Behind each service hatch of our floor-cleaning robot we need something for the hatch to close against. The hatch is a flat steel plate, 90 × 51 × 3, and lies flush in a 92 × 53 opening (corner radius 7) in a 3 mm ABS cover.

Take the middle of the opening as datum, with v upward.

- Two bought magnets, 8 across and 3 thick, hold the hatch at u = ±38, v = 0.
- A push on the hatch's lower edge must tip it open; there is no handle.
- Through the opening people reach a switch or a charging plug, 34 across, centred at v = −5. Keep that way free.
- Your part stays on the inside of the cover for good.

It sees splashes and light hand force only. We need 600 a year.

The part must back the hatch at the magnets but leave its lower edge free. I cut it from 3 mm ABS sheet: it bonds well to an ABS cover, and its thickness equals the magnets', which lie flush in 8.2 mm holes. A flat laser-cut part needs no tool.

The shape is an arch, 116 wide and open at the bottom. Its top bar starts at v = 16, 4 above the plug, and backs the hatch's upper edge. The legs reach in to u = ±30 round the magnets, but only down to v = −10. Below that they step out to ±47, just outside the opening. A push at the lower edge therefore turns the hatch about the steps at −10 and lifts it off the magnets at 0.

Outside the opening, 11 to 12 mm of width is left at the top and sides for adhesive.

CAD program (CadQuery, mm):

```python
"""Hatch frame. Open at the bottom: a push on the hatch's lower edge tips it off its magnets."""

import cadquery as cq

WALL = 3

HATCH_MAGNETS = ((-38, 0), (38, 0))

opening = (
    cq.Workplane("XY")
    .moveTo(0, -7)
    .rect(60, 46)
    .extrude(WALL)
    .edges("|Z and >Y")
    .fillet(4)
    .union(cq.Workplane("XY").moveTo(0, -20).rect(94, 20).extrude(WALL))
)

result = (
    cq.Workplane("XY")
    .moveTo(0, 4)
    .rect(116, 68)
    .extrude(WALL)
    .edges("|Z and >Y")
    .fillet(6)
    .edges("|Z and <Y")
    .fillet(3)
    .cut(opening)
    .faces(">Z")
    .workplane(origin=(0, 0, 0))
    .pushPoints(HATCH_MAGNETS)
    .hole(8.2)
)
```
